- Long member of the base under a bench laboratory machine. One lies at the front and one, turned round, at the back: 600 a year.
- Datum: mid-length, underside, inner long face.
- Four aluminium cross members, 38.1 mm wide and 88.9 mm high, butt against the inner face at x ±400 and ±565 mm. The machine's feet are under them. Their undersides are level with the datum.
- A 12.7 mm deck lies on this part and the cross members. Its M6 screws come down at x ±145 and ±435 mm, 25.4 mm out from the inner face, and reach 7.3 mm below the deck.
- Two carrying handles can be screwed to the outer face, with M6 screws at x ±535 and ±595 mm, 14 mm up.
- Room: 51 mm outward from the inner face, 1,630 mm long.
- Load: half of a 286 kg machine, 1,400 N.
- Wiped with 70% ethanol.

The part must join four cross members, carry the deck level with them and take 1,400 N. It is sawn from 6061-T6 box tube, 50.8 x 88.9 mm, which welds to the cross members and matches their height, so the deck bears on all of them.

Strength does not set the wall. With all 1,400 N in the middle of the 1,130 mm between the outer cross members, the stress is 1,400 x 1,130 / 4 / 35,300 mm³ = 11 MPa. The 6.35 mm wall is there for the threads: it gives an M6 screw about one diameter of engagement without inserts.

The deck threads go through the top wall and the handle threads through the outer wall. All are tapped after welding, so that heat cannot pull them out of line. The tube is 1,530 mm long at the top, and its open ends slope inward by 15° toward the bench. Black powder coat stands up to the wiping.

CAD program (FreeCAD, mm):

```python
"""Base tube, as it lies at the front. The origin is at mid-length and mid-width of the underside; the inner long face is at y = +25.4."""

import math
import FreeCAD as App
import Part
from FreeCAD import Vector

UP = Vector(0, 0, 1)
FRONT = Vector(0, -1, 0)
PITCH = {3: 0.5, 4: 0.7, 5: 0.8, 6: 1, 8: 1.25}


def pair(half, about=0):
    return (about - half, about + half)


def row(pitch, count, about=0):
    return tuple(about + pitch * (k - (count - 1) / 2) for k in range(count))


PLATE = 12.7
BAR, TUBE_WALL = 50.8, 6.35
BASE_H, BASE_L, BASE_SLOPE = 88.9, 1530, 15
LEVELLER_X = 565
HANDLE_SCREWS = [Vector(x, -BAR / 2, 14) for x in pair(30, -LEVELLER_X) + pair(30, LEVELLER_X)]  # threads for the carrying handles; screws blank them while no handles are fitted
DECK_BOLTS = [Vector(x, 0, BASE_H + PLATE) for x in row(290, 4)]


def tap(d, length, way, seats):
    return [Part.makeCylinder(d / 2, length + 3.5 * PITCH[d], seat, -way) for seat in seats]


top = BASE_L / 2
bottom = top - BASE_H * math.tan(math.radians(BASE_SLOPE))
profile = Part.makePolygon([
    Vector(-bottom, -BAR / 2, 0),
    Vector(bottom, -BAR / 2, 0),
    Vector(top, -BAR / 2, BASE_H),
    Vector(-top, -BAR / 2, BASE_H),
    Vector(-bottom, -BAR / 2, 0),
])
tube = Part.Face(profile).extrude(Vector(0, BAR, 0))
hollow = Part.makeBox(BASE_L, BAR - 2 * TUBE_WALL, BASE_H - 2 * TUBE_WALL,
                      Vector(-BASE_L / 2, -BAR / 2 + TUBE_WALL, TUBE_WALL))
tube = tube.cut(hollow)
tube = tube.cut(tap(6, 10, FRONT, HANDLE_SCREWS) + tap(6, 20, UP, DECK_BOLTS))

result = tube
Part.show(result)
```
